One wheel body serves all four corners of a pool robot: 80,000 a year. Datum: its inner face, z outward along the axle, mm.

- Axle: 11.9 round, then a hexagon of 10 across flats from z = 16 to 31, with an M5 thread in its end. A fixed boss round it ends at z = 2.
- Rear: a 24-tooth pinion, module 2, 20°, drives the wheel from inside, 66 off the axle. Front: an 18-tooth one, 72 off, is driven by it. Both reach z = 12.4.
- Tooth force: 71 N, 104 at peak. The hexagon passes up to 8.4 N m.
- Tyre: 41 wide, stretched on a rim of radius 95.8, pushed on from outside.
- Hubcap: sits on the rim at z = 43. Three round pockets, radius 16 at the floor, reach in to z = 17.2 on a circle of radius 51.
- Flooded, sandy, no grease; trapped air would lift the robot.

Both centre distances give the same ring: 24 + 66 and 18 + 72 are 90 teeth at module 2. So one moulding can be driven at the rear and drive the brush at the front. Acetal suits gear teeth that run wet without grease.

- The teeth are 13.8 mm deep, which leaves 1.4 mm beyond the pinions. At 104 N on 12.4 mm of face they see about 10 MPa.
- A 3 mm web closes the ring on its outer side and keeps most grit from the gears.
- The rim is 3.3 mm thick behind the teeth. Beyond the web, draft on both faces thins it from 2.8 mm to 2.3 mm at the open edge. A flange of radius 99 mm at the inner edge stops the tyre.
- The hub has a round bore, then a hexagon of 10.36 mm across flats at its mouth, and a 3 mm end wall under the M5 screw.
- Three ribs join hub and rim. Between them, three shallow rings take the hubcap's pockets.
- Six 6 mm holes through the web let air out and water in.

The part in CadQuery (millimetres):

```python
"""Wheel. Origin on the inner face. The web shuts the gears in."""

import math
import cadquery as cq

SLOPE = 0.0105  # draft, 0.6 degrees
WALL = 3  # web and end wall, and the rim before draft
LEAD_IN = 0.6
MODULE, BACKLASH = 2, 0.4
RING_TEETH = 90
RING_DEPTH = 13.8
WHEEL_X = 169
AXLE_END_X = 200
HUBCAP_X = 212
AXLE_D = 11.9
WHEEL_HEX = 10
WHEEL_HEX_LENGTH = 15
WHEEL_SCREW = 5
RIM_R, FLANGE_R, FLANGE_WIDTH = 95.8, 99, 2
POCKETS, POCKET_CIRCLE_R = 3, 51
POCKET_BACK = [(37.5, 1), (35, -1.2), (31, -12.2), (26, -17.2), (18.6, -17.2), (17, -19), (16, -25.8)]
WHEEL_FLOOD = (6, 84.5, 6)  # holes through the web: diameter, radius, number


def polar(r, angle):
    return r * math.cos(math.radians(angle)), r * math.sin(math.radians(angle))


def peg(z, d, length, slope=SLOPE):
    """A cored hole: d across where it starts, narrowing by the draft."""
    return cq.Solid.makeCone(d / 2, d / 2 - length * slope, length, cq.Vector(0, 0, z))


def lead_in(z, d):
    """The chamfer at the mouth of a bore."""
    return peg(z, d + 2 * LEAD_IN, 1.5 * LEAD_IN, slope=1)


def gear(teeth, z0, z1):
    """The room that a ring's involute teeth leave, drafted from z0 to z1, chamfered at the end that enters."""
    pitch, pressure = teeth * MODULE / 2, math.radians(20)
    base = pitch * math.cos(pressure)
    width = math.pi * MODULE / 2 + BACKLASH / 2

    def involute(r):
        a = math.acos(min(base / r, 1))
        return math.tan(a) - a

    def level(z, eased):
        thin = abs(z - z0) * SLOPE + eased
        root, tip = pitch - 0.8 * MODULE - thin, pitch + 1.25 * MODULE - thin

        def at(r, side, tooth):
            half = math.degrees(width / 2 / pitch + involute(pitch) - involute(r) - thin * 1.1 / r)
            return polar(r, 360 * tooth / teeth + side * half)

        wire = cq.Workplane(origin=(0, 0, z)).moveTo(*at(root, -1, 0))
        for k in range(teeth):
            if k:
                wire = wire.lineTo(*at(root, -1, k))
            wire = (
                wire.threePointArc(at(pitch, -1, k), at(tip, -1, k))
                .lineTo(*at(tip, 1, k))
                .threePointArc(at(pitch, 1, k), at(root, 1, k))
            )
        return wire.close().val()

    wires = [level(z, eased) for z, eased in ((z0, -0.5), (z0 + 1, 0), (z1, 0))]
    return cq.Workplane(obj=cq.Solid.makeLoft(wires, True))


web, width, seat = RING_DEPTH, HUBCAP_X - WHEEL_X, AXLE_END_X - WHEEL_X
hub, rim, neck, nest = AXLE_D / 2 + 2.9, RIM_R - WALL, seat - WHEEL_HEX_LENGTH + 0.4, 2 * POCKET_BACK[-1][0] + 1

wheel = (
    cq.Workplane("XZ")
    .polyline([
        (0, 3), (hub - 0.15, 3), (hub, web), (85, web), (85, 0), (FLANGE_R, 0),
        (FLANGE_R, FLANGE_WIDTH), (RIM_R, FLANGE_WIDTH), (RIM_R - 0.43, width),
        (rim + 0.3, width), (rim, web + WALL), (hub, web + WALL),
        (hub - 0.2, seat + WALL), (0, seat + WALL),
    ])
    .close()
    .revolve(360, (0, 0, 0), (0, 1, 0))
)

# ribs from the hub to the rim
rib_length, rib_height = rim - hub + 3, 14
rib = (
    cq.Workplane(origin=((hub + rim) / 2, 0, web + 1))
    .rect(rib_length, 2)
    .workplane(offset=rib_height)
    .rect(rib_length - 2 * rib_height * SLOPE, 2 - 2 * rib_height * SLOPE)
    .loft(ruled=True)
)
for k in range(POCKETS):
    wheel = wheel.union(rib.rotate((0, 0, 0), (0, 0, 1), (180 + 360 * k) / POCKETS))

# the hubcap's pockets sit in these
nests = (
    cq.Workplane(origin=(0, 0, web + 1))
    .polarArray(POCKET_CIRCLE_R, 0, 360, POCKETS)
    .circle(nest / 2 + 1.8)
    .circle(nest / 2)
    .extrude(4.5)
)
wheel = wheel.union(nests)

# axle bore, hexagon and screw hole
hex_corners, hex_length = 2 * (WHEEL_HEX + 0.36) / math.sqrt(3), seat - neck + 0.4
hexagon = (
    cq.Workplane(origin=(0, 0, neck - 0.4))
    .polygon(6, hex_corners)
    .workplane(offset=hex_length)
    .polygon(6, hex_corners - 4 * hex_length * SLOPE / math.sqrt(3))
    .loft(ruled=True)
)
screw = cq.Workplane(origin=(0, 0, seat)).circle((WHEEL_SCREW + 0.5) / 2).extrude(WALL)
wheel = (
    wheel.cut(peg(3, AXLE_D + 0.35, neck - 3))
    .cut(hexagon)
    .cut(screw)
    .cut(lead_in(3, AXLE_D + 0.35))
    .cut(peg(neck, AXLE_D, 1, slope=1))
)

flood_d, flood_r, flood_count = WHEEL_FLOOD
flood_holes = (
    cq.Workplane(origin=(0, 0, web - 1))
    .polarArray(flood_r, 90 / POCKETS, 360, flood_count)
    .circle(flood_d / 2)
    .extrude(WALL + 1)
)
wheel = wheel.cut(flood_holes)

# ring gear
core = cq.Workplane(origin=(0, 0, -1)).circle(80).extrude(web + 2)
wheel = wheel.cut(gear(RING_TEETH, 0, web).cut(core))

result = wheel
```
